An angle sensor reads a small magnet that turns with a motor's shaft. This part holds the magnet.

From the rear face of the disc that carries it:
- the disc has a 5 mm bore on the axis, right through its 3.2 mm thickness and open at the far end;
- three screw heads, 4.5 mm across and 2.5 mm high, stand round it on a 14 mm circle;
- the sensor's face is 6.2 mm away, and the magnet must come within 0.5 to 1 mm of it.

The magnet is 6 mm across and 2.5 mm thick, magnetised across its diameter, and glued in. The holder must not shunt its field. It turns at up to 275 rpm, must not slip, and has to stay put without screws. Yearly need: 1,500.

A steel holder would draw the field away from the sensor, so the cup is brass C360, which also turns quickly from bar.

It stands 5.4 mm high with the magnet flush at its end, which leaves 0.8 mm to the sensor, inside the allowed band. The pocket is 6.05 mm across and 2.5 mm deep: the magnet drops in with a thin film of glue, and its floor sets the height.

The outside is 8 mm. That leaves a wall of almost 1 mm round the pocket and 0.75 mm to the nearest screw head.

A 5.03 mm stem, 3 mm long, presses into the disc with 0.03 mm of interference and needs no screw. A 2 mm hole runs through it, so trapped air cannot lift the magnet off its floor while the glue sets.

The part in CadQuery (millimetres):

```python
"""Magnet cup."""

import cadquery as cq

LEAD_IN = 0.3
EDGE = 0.15
BEARING_W = 7
REAR_BEARING_Z = -9
RETAINER_T = 2
FLOOR_Z = REAR_BEARING_Z + BEARING_W
BOARD_T = 1.6
BOARD_TOP_Z = 8.9
BOARD_Z = BOARD_TOP_Z - BOARD_T
SENSOR, SENSOR_GAP = (4.4, 5, 1.1), 0.8
DISC_T = 2.5
CUP_Z = FLOOR_Z + RETAINER_T
CUP_D, CUP_L, CUP_BORE, CUP_VENT = 8, BOARD_Z - SENSOR[2] - SENSOR_GAP - CUP_Z, 6.05, 2
STEM_D, STEM_L, STEM_PRESS = 5, 3, 0.03
CUP_SECTION = [
    (CUP_BORE, CUP_L, EDGE), (CUP_D, CUP_L, LEAD_IN), (CUP_D, 0), (STEM_D + STEM_PRESS, 0), (STEM_D + STEM_PRESS, -STEM_L, LEAD_IN),
    (CUP_VENT, -STEM_L), (CUP_VENT, CUP_L - DISC_T), (CUP_BORE, CUP_L - DISC_T)]


def chamfered(corners):
    """The corners of a half section as (radius, station), each chamfer drawn out."""
    points = [cq.Vector(c[0] / 2, c[1]) for c in corners]
    out = []
    for k, (corner, p) in enumerate(zip(corners, points)):
        beside = (points[k - 1], points[(k + 1) % len(points)])
        out += [p + (q - p).normalized() * corner[2] for q in beside] if len(corner) > 2 else [p]
    return [(p.x, p.y) for p in out]


cup = (
    cq.Workplane("XZ")
    .polyline(chamfered(CUP_SECTION))
    .close()
    .revolve(360, (0, 0, 0), (0, 1, 0))
)

result = cup
```
